This arm links the shoulder and elbow of a robot; 1,500 a year, splashed with coolant.

Origin: shoulder axis, robot centre plane; x forward, z to the elbow, y outward, to the robot's right. Angles run from x to z.

Shoulder reducer, y 106: 244.9 rim entering 6; twelve M16 on 200 from 0°; 10 mm pin at radius 70, 90°; drain at (20,−72).

Elbow reducer, z 870, y 113: 181.9 rim entering 5; nine M12 on 132 from 0°; 10 mm pin at radius 66, 20°; central drain.

Covers at y 201: 8 M6 on 264 from 22.5°, 6 on 185 from 30°.

Conduit plates at y 208: M6 at (−92,172), (22,172), (−78,290), (28,290), (4,492), (4,668), (−72,668), (−72,560).

Stop faces: 48 inside rays at 205° and 261°, radius 184, y 73, taking 42 kN.

Elbow stop sleeve: 56 across, stopped at (−141,729) and (78,686), y 104–134.

Zero gauge: 5 mm radial pins at y 150, entering 8; about the shoulder at radius 160, −7°; about the elbow at radius 115, 180°.

Peak shoulder torque: 7,800 N m.

The arm is overhung on both reducers, so it is twisted as well as bent. A closed hollow section suits that, and a cored sand casting in ductile iron gives it in one piece with both hubs.

The walls are 13 mm. At the 155 × 88 mm waist the section modulus is about 180 cm³, so the full 7,800 N m would give 43 MPa.

Each hub is a cup. Its floor takes the reducer screws, 28 mm thick at the shoulder and 22 mm at the elbow, and a driver reaches them from its open side. The reducer rims centre the arm. The pins only clock it, so they enter radial slots.

The shoulder stop is a cast dog whose two flanks lie parallel to the given rays, so they meet their buffers flat. The arm's own edges stop the elbow sleeve. Eight bosses carry the conduit plates clear of the curved skin.

The model, in CadQuery:

```python
"""Lower arm. Outward is -y here: the brief's y has the opposite sign."""

import math
import cadquery as cq


def sin(degrees):
    return math.sin(math.radians(degrees))


def cos(degrees):
    return math.cos(math.radians(degrees))


def tan(degrees):
    return math.tan(math.radians(degrees))


def polar(radius, degrees):
    return radius * cos(degrees), radius * sin(degrees)


def circle_of(count, diameter, first=0):
    return tuple(polar(diameter / 2, first + k * 360 / count) for k in range(count))


def shift(x, y, z=0):
    return cq.Location((x, y, z))


def lift(z):
    return shift(0, 0, z)


def tilt(degrees):
    return cq.Location((0, 0, 0), (1, 0, 0), degrees)


def spin(degrees):
    return cq.Location((0, 0, 0), (0, 0, 1), degrees)


ARM_LENGTH = 870
L_RANGE = (-90, 135)
UP, DOWN, RIGHT, LEFT = cq.Location(), tilt(180), tilt(90), tilt(-90)
AHEAD = cq.Location(cq.Plane((0, 0, 0), (0, 1, 0), (1, 0, 0)))
PITCH = {3: 0.5, 4: 0.7, 5: 0.8, 6: 1, 8: 1.25, 10: 1.5, 12: 1.75, 16: 2, 20: 2.5}
TAP_DRILL = {3: 2.5, 4: 3.3, 5: 4.2, 6: 5, 8: 6.8, 10: 8.5, 12: 10.2, 16: 14}
CLEARANCE = {3: 3.4, 4: 4.5, 5: 5.5, 6: 6.6, 8: 9, 10: 11, 12: 13.5, 16: 17.5, 20: 22}
DRILL_POINT = 140
JIG_POINT = 118
LEAD_IN = 0.6
PILOT_PLAY = 0.04
DOWEL_FLOAT = 1  # a dowel has this much room to each end of its slot
STOCK = 4
DRAFT = 1.5
CENTRE = ((0, 0),)


class Dowel:
    """A dowel that stands half in each of two pieces."""

    def __init__(self, place, d, length):
        self.place, self.d, self.length = place, d, length

    @property
    def depth(self):
        return self.length / 2 + 1


class Bolts:
    """Screws of one joint. place is on the tapped piece's face, z toward the heads; grip runs from there to the heads."""

    def __init__(self, place, spots, size, length, grip):
        self.place, self.spots, self.size, self.length, self.grip = place, spots, size, length, grip

    def on(self, frame):
        return Bolts(frame * self.place, self.spots, self.size, self.length, self.grip)

    @property
    def pitch(self):
        return PITCH[self.size]

    @property
    def thread(self):
        return math.ceil(self.length - self.grip + 2 * self.pitch)

    @property
    def drilled(self):
        return math.ceil(self.thread + 2 * self.pitch)


COVER_THICK = 3
BRACKET_THICK = 6
L_FACE = 106
L_ON_ARM = RIGHT * lift(L_FACE)
L_CARRIER_D = 245
L_CARRIER_BOLTS = Bolts(UP, circle_of(12, 200), 16, 55, 28)
L_DOWEL = Dowel(spin(90) * shift(70, 0), 10, 24)
L_OUTLET = shift(20, -72)  # in the carrier, behind the plugged hole of the cover
OVERRUN = 2
LUG_ANGLES = (68, -7)
LUG_WIDE = 56
PAD_THICK = 20
DOG_RADII, DOG_END = (168, 202), 48
DOG_LEAD = (360 + LUG_ANGLES[1] - LUG_ANGLES[0] - (L_RANGE[1] - L_RANGE[0]) - 2 * OVERRUN) / 2  # from a buffer's lug on the turning head to the dog's middle when they meet
DOG_ANGLE = LUG_ANGLES[0] + DOG_LEAD + L_RANGE[1] + OVERRUN
U_FACE = 113
U_ON_ARM = lift(ARM_LENGTH) * RIGHT * lift(U_FACE)
U_CARRIER_D = 182
U_CARRIER_BOLTS = Bolts(UP, circle_of(9, 132), 12, 40, 22)
U_DOWEL = Dowel(spin(20) * shift(66, 0), 10, 24)
U_OUTLET = UP
ARM_PARTING, ARM_WALL, ARM_COVER_FACE, ARM_PLATE_FACE = -150, 13, 201, 208
ARM_ROWS = tuple((*row, 5, ARM_PARTING) for row in (  # along the arm; rear, front; outer, inner side
    (-160, -160, 160, -198, -102), (70, -148, 146, -198, -102), (160, -124, 114, -198, -102), (270, -106, 86, -198, -103),
    (380, -102, 66, -198, -105), (500, -105, 52, -198, -108), (620, -110, 45, -198, -110), (720, -114, 56, -198, -110),
    (795, -115, 90, -198, -110), (984, -114, 114, -198, -110)))
ARM_ENDS = dict(start=160, end=114)


class Hub:
    """One end of the lower arm: a cup that is bolted to a reducer's carrier and closed by a cover."""

    def __init__(self, at, boss, opening, pilot, recess, well, bolts, dowel, outlet, screws):
        self.at, self.boss, self.opening, self.pilot, self.recess = at, boss, opening, pilot, recess
        self.well, self.bolts, self.dowel, self.outlet, self.screws = well, bolts, dowel, outlet, screws

    @property
    def position(self):
        return self.at.toTuple()[0]

    @property
    def face(self):
        return shift(0, -ARM_COVER_FACE, self.position[2]) * RIGHT

    @property
    def vents(self):
        """They vent the well behind the carrier, and hold the casting on the mill."""
        return Bolts(self.at, circle_of(4, 0.7 * self.well, 45), 6, 0, self.bolts.grip + STOCK + 1)

    @property
    def cover_screws(self):
        return Bolts(self.face, circle_of(self.screws, (self.opening + self.boss) / 2 - 3, 180 / self.screws), 6, 12, COVER_THICK)


LOWER_HUB = Hub(L_ON_ARM, 296, 238, L_CARRIER_D, 6, 110, L_CARRIER_BOLTS, L_DOWEL, L_OUTLET, 8)
UPPER_HUB = Hub(U_ON_ARM, 212, 164, U_CARRIER_D, 5, 100, U_CARRIER_BOLTS, U_DOWEL, U_OUTLET, 6)
BOSS_D = 28
PLATE_FACE = shift(0, -ARM_PLATE_FACE) * RIGHT
LOWER_PLATE_SCREWS = Bolts(PLATE_FACE, ((-92, 172), (22, 172), (-78, 290), (28, 290)), 6, 16, BRACKET_THICK)
UPPER_PLATE_SCREWS = Bolts(PLATE_FACE, ((4, 492), (4, 668), (-72, 668), (-72, 560)), 6, 16, BRACKET_THICK)


def both_halves(half):
    """An outline that is symmetric about x, from its upper half."""
    return tuple(half) + tuple((p[0], -p[1], *p[2:]) for p in reversed(half) if p[1])


def outline(points):
    """A polygon; a third number rounds that corner."""
    face = cq.Face.makeFromWires(cq.Wire.makePolygon([cq.Vector(p[0], p[1], 0) for p in points], close=True))
    for x, y, *radius in points:
        if radius and radius[0]:
            corner = min(face.Vertices(), key=lambda v: (v.Center() - cq.Vector(x, y, 0)).Length)
            face = face.fillet2D(radius[0], [corner])
    return face.outerWire()


def revolved(points, place=UP):
    """Revolves (radius, z[, corner radius]) about the z axis of place."""
    profile = cq.Workplane("XZ").newObject([outline(points).moved(RIGHT)]).toPending()
    return profile.revolve(360, (0, 0, 0), (0, 1, 0)).val().moved(place)


def ring(bore, outside, z0, z1, place=UP):
    return revolved(((bore / 2, z0), (outside / 2, z0), (outside / 2, z1), (bore / 2, z1)), place)


def cone_boss(d, place, high):
    less = high * tan(DRAFT + 0.5)
    return revolved(((0, 0), (d / 2 + less, 0), (d / 2, high, 2), (0, high)), place)


def sink(points, place, spots=CENTRE):
    """One hole of that half section at each spot."""
    hole = revolved(points)
    return [hole.moved(place * shift(x, y)) for x, y in spots]


def point_of(d, angle=DRILL_POINT):
    return d / 2 / tan(angle / 2)


def land(place, d, inner=0):
    """A machined round face; the metal is taken off up to twice the stock above it, outside the diameter inner."""
    return [ring(inner, d, 0, 2 * STOCK, place)]


def bore(place, d, depth):
    """A bore from a face, with a lead-in."""
    r = d / 2
    return sink(((0, 0), (r + LEAD_IN, 0), (r, -LEAD_IN), (r, -depth), (0, -depth)), place)


def drilled(place, d, depth, point=DRILL_POINT):
    """A drilled hole, from place down."""
    return sink(((0, 0), (d / 2, 0), (d / 2, -depth), (0, -depth - point_of(d, point))), place)


def zero_hole(angle, axis, radius, z):
    """A reamed hole on one side of a joint. At the joint's zero a gauge with two pins goes into both sides, and the encoder is set."""
    return drilled(axis * spin(angle) * shift(radius, 0, z) * AHEAD, 5, 8, JIG_POINT)


def tapped(bolts):
    r, core = bolts.size / 2, TAP_DRILL[bolts.size] / 2
    return sink(((0, 0), (r, 0), (r, -bolts.thread), (core, -bolts.thread), (core, -bolts.drilled), (0, -bolts.drilled - point_of(2 * core))), bolts.place, bolts.spots)


def cleared(bolts):
    r = CLEARANCE[bolts.size] / 2
    return sink(((0, 0), (r, 0), (r, bolts.grip), (0, bolts.grip)), bolts.place, bolts.spots)


def slotted(dowel, place):
    """Takes a dowel that stands beside a pilot. It runs along x, toward the pilot's axis, so that the pilot centres and the dowel only clocks"""
    r, deep = (dowel.d + PILOT_PLAY) / 2, dowel.depth
    half = ((r + LEAD_IN, 0), (r, -LEAD_IN), (r, -deep))
    ends = sink(((0, 0), *half, (0, -deep)), place, ((-DOWEL_FLOAT, 0), (DOWEL_FLOAT, 0)))
    middle = (
        cq.Workplane(cq.Plane(place * AHEAD * lift(-DOWEL_FLOAT)))
        .polyline([*half, *((-y, z) for y, z in reversed(half))]).close()
        .extrude(2 * DOWEL_FLOAT)
    )
    return ends, [middle.val()]


def section(x, y0, y1, z0, z1, n, mid, slope):
    """The outline across X at x; n is 2 for an ellipse and 6 for nearly square. Both halves lean in from mid by slope."""
    y, half, edges = (y0 + y1) / 2, (y1 - y0) / 2, []
    for high in (z1 - mid, z0 - mid):
        lean = min(slope * abs(high), 0.6 * half)
        turns = [k * math.pi / 400 for k in range(401)]
        rise = [abs(math.sin(t)) ** (2 / n) if 0 < k < 400 else 0 for k, t in enumerate(turns)]
        fine = [cq.Vector(x, y + (half - lean * r) * math.copysign(abs(math.cos(t)) ** (2 / n), math.cos(t)), mid + high * r) for t, r in zip(turns, rise)]
        run = [0]
        for a, b in zip(fine, fine[1:]):
            run.append(run[-1] + (b - a).Length)
        points = [fine[0]]
        for k in range(1, 12):
            s = run[-1] * k / 12
            i = sum(r <= s for r in run) - 1
            points.append(fine[i] + (fine[i + 1] - fine[i]) * ((s - run[i]) / (run[i + 1] - run[i])))
        points.append(fine[-1])
        ways = [cq.Vector(0, -lean, way * high).normalized() * (run[-1] / 12) for way in (1, -1)]
        edges.append(cq.Edge.makeSpline(points, tangents=ways, parameters=list(range(13)), scale=False))
    return cq.Wire.assembleEdges(edges)


def barrel(row, depth):
    """Rows that close an end as a barrel about z."""
    x, y0, y1, z0, z1, n, mid = row
    y, rows = (y0 + y1) / 2, []
    for f in (0.12, 0.2, 0.3, 0.4, 0.5, 0.6, 0.7, 0.8, 0.87, 0.93, 0.97, 0.99, 1):
        fz = 1 - (1 - f) ** 4 * 1.3
        rows.append((x + depth * (1 - math.sqrt(1 - f * f)), y + (y0 - y) * f, y + (y1 - y) * f, mid + (z0 - mid) * fz, mid + (z1 - mid) * fz, n, mid))
    return rows


def even(rows):
    """Rows at even steps, on curves that pass through the given ones and never overshoot them."""
    steps = [math.hypot(b[0] - a[0], max(abs(v - u) for u, v in zip(a[1:5], b[1:5]))) for a, b in zip(rows, rows[1:])]
    rates = [[(v - u) / h for u, v in zip(a, b)] for a, b, h in zip(rows, rows[1:], steps)]
    slopes = [rates[0], *([2 * p * q / (p + q) if p * q > 0 else 0 for p, q in zip(a, b)] for a, b in zip(rates, rates[1:])), rates[-1]]
    out, count = [], min(max(round(sum(steps) / 30), 10), 44)
    for i in range(count):
        s, k = i * sum(steps) / (count - 1), 0
        while k < len(steps) - 1 and s > steps[k]:
            s, k = s - steps[k], k + 1
        t, h = s / steps[k], steps[k]
        out.append([(1 + 2 * t) * (1 - t) ** 2 * a + t * (1 - t) ** 2 * h * p + t * t * (3 - 2 * t) * b + t * t * (t - 1) * h * q
                    for a, b, p, q in zip(rows[k], rows[k + 1], slopes[k], slopes[k + 1])])
    return out


def flowing(rows, start, end, wall=0.0):
    """Lofts rows (z, x0, x1, y0, y1, n, parting) along z, drawn along y; with wall, the room inside."""
    rows = list(rows)
    if wall:
        def slope(k, i):
            a, b = rows[max(k - 1, 0)], rows[min(k + 1, len(rows) - 1)]
            return (b[i] - a[i]) / (b[0] - a[0])
        rows = [(r[0], *(r[i] + wall * math.hypot(1, slope(k, i)) * (1 if i % 2 else -1) for i in range(1, 5)), *r[5:]) for k, r in enumerate(rows)]
    rows = barrel((rows[0][0] + wall, *rows[0][1:]), start - wall) + rows[1:]
    rows = rows[:-1] + barrel((rows[-1][0] - wall, *rows[-1][1:]), wall - end)[::-1]
    rows = even(rows)
    near = [(rows[max(k - 1, 0)], rows[min(k + 1, len(rows) - 1)]) for k in range(len(rows))]
    steep = [min(math.hypot(1, max(abs(b[1] - a[1]), abs(b[2] - a[2])) / (b[0] - a[0])), 4) for a, b in near]
    upright = cq.Location(cq.Plane((0, 0, 0), (0, 0, 1), (0, 1, 0)))
    return cq.Solid.makeLoft([section(*row, tan(DRAFT) * s).moved(upright) for row, s in zip(rows, steep)])


def arm_skin():
    skin = cq.Workplane(obj=flowing(ARM_ROWS, **ARM_ENDS))
    for hub in (LOWER_HUB, UPPER_HUB):
        middle = shift(0, ARM_PARTING, hub.position[2])
        skin = skin.union(cone_boss(hub.boss, middle * RIGHT, ARM_COVER_FACE + STOCK + ARM_PARTING))
        skin = skin.union(cone_boss(hub.pilot + 26, middle * LEFT, hub.position[1] - ARM_PARTING + hub.recess + STOCK))
        seat, well = hub.pilot / 2 - STOCK, hub.well / 2
        skin = skin.cut(revolved(((0, 10), (well - 2, 10, 4), (well, -STOCK), (seat - 1, -STOCK, 2), (seat, -hub.recess - STOCK - 1), (0, -hub.recess - STOCK - 1)), hub.at))
    for x, z in LOWER_PLATE_SCREWS.spots + UPPER_PLATE_SCREWS.spots:
        skin = skin.union(cone_boss(BOSS_D, shift(x, ARM_PARTING - 20, z) * RIGHT, ARM_PLATE_FACE + STOCK + ARM_PARTING - 20))
    dog, (near, far) = shift(0, ARM_PARTING) * RIGHT * spin(DOG_ANGLE), DOG_RADII

    def sector(inner, less):
        """Its flanks meet the buffers flat."""
        def corner(r, radius):
            return (*polar(r, DOG_LEAD - math.degrees(math.asin((LUG_WIDE / 2 + PAD_THICK + less) / r))), radius)
        return outline(both_halves(((inner, 0), corner(inner, 3), corner(far - less, 4), (far - less, 0, 60))))

    root = [sector(140, less).moved(dog * lift(z)) for z, less in ((18, 6), (0, -2.2), (-44, -0.8))]
    tip = [sector(near + less, less).moved(dog * lift(z)) for z, less in ((-44, -0.8), (ARM_PARTING + DOG_END, 0.8))]
    return skin.union(cq.Solid.makeLoft(root, True)).union(cq.Solid.makeLoft(tip, True))


def arm_room():
    room = cq.Workplane(obj=flowing(ARM_ROWS, wall=ARM_WALL, **ARM_ENDS))
    for hub in (LOWER_HUB, UPPER_HUB):
        floor = hub.bolts.grip + STOCK
        room = room.cut(revolved(((0, -20), (hub.boss / 2 + 45, -20), (hub.boss / 2 + 4, floor), (0, floor)), hub.at))
        room = room.union(ring(0, hub.opening, -40, 2 * STOCK, hub.face))
    return room


def hub_cuts(hub):
    inner, circle = hub.at * lift(-hub.recess) * DOWN, 2 * math.hypot(*hub.bolts.spots[0])
    return (land(inner, hub.pilot + 40, hub.pilot - 30), bore(inner, hub.pilot, hub.recess), *slotted(hub.dowel, hub.at * hub.dowel.place * DOWN),
            land(hub.face, hub.boss + 8, hub.opening - 8), land(hub.at * lift(hub.bolts.grip), circle + 2 * hub.bolts.size, circle - 2 * hub.bolts.size - 12), tapped(hub.cover_screws))


def outlet_way(hub):
    return drilled(hub.at * hub.outlet * lift(hub.bolts.grip + STOCK + 1), 16, hub.bolts.grip + STOCK + 2)


L_ZERO = zero_hole(LUG_ANGLES[1], RIGHT, 160, 150)
U_ZERO = zero_hole(180, lift(ARM_LENGTH) * RIGHT, 115, 150)
ARM_CUTS = (*hub_cuts(LOWER_HUB), *hub_cuts(UPPER_HUB),
            *(land(PLATE_FACE * shift(*spot), BOSS_D + 6) for spot in LOWER_PLATE_SCREWS.spots + UPPER_PLATE_SCREWS.spots), tapped(LOWER_PLATE_SCREWS), tapped(UPPER_PLATE_SCREWS))
ARM_JIG_CUTS = (outlet_way(LOWER_HUB), outlet_way(UPPER_HUB), L_ZERO, U_ZERO)
ARM_HOLES = (L_CARRIER_BOLTS.on(L_ON_ARM), U_CARRIER_BOLTS.on(U_ON_ARM))

piece = arm_skin().cut(arm_room()).val()
for tools in ARM_CUTS + ARM_JIG_CUTS:
    piece = piece.cut(*tools).clean()
for bolts in (*ARM_HOLES, LOWER_HUB.vents, UPPER_HUB.vents):
    piece = piece.cut(*cleared(bolts)).clean()

result = cq.Workplane(obj=piece)
```
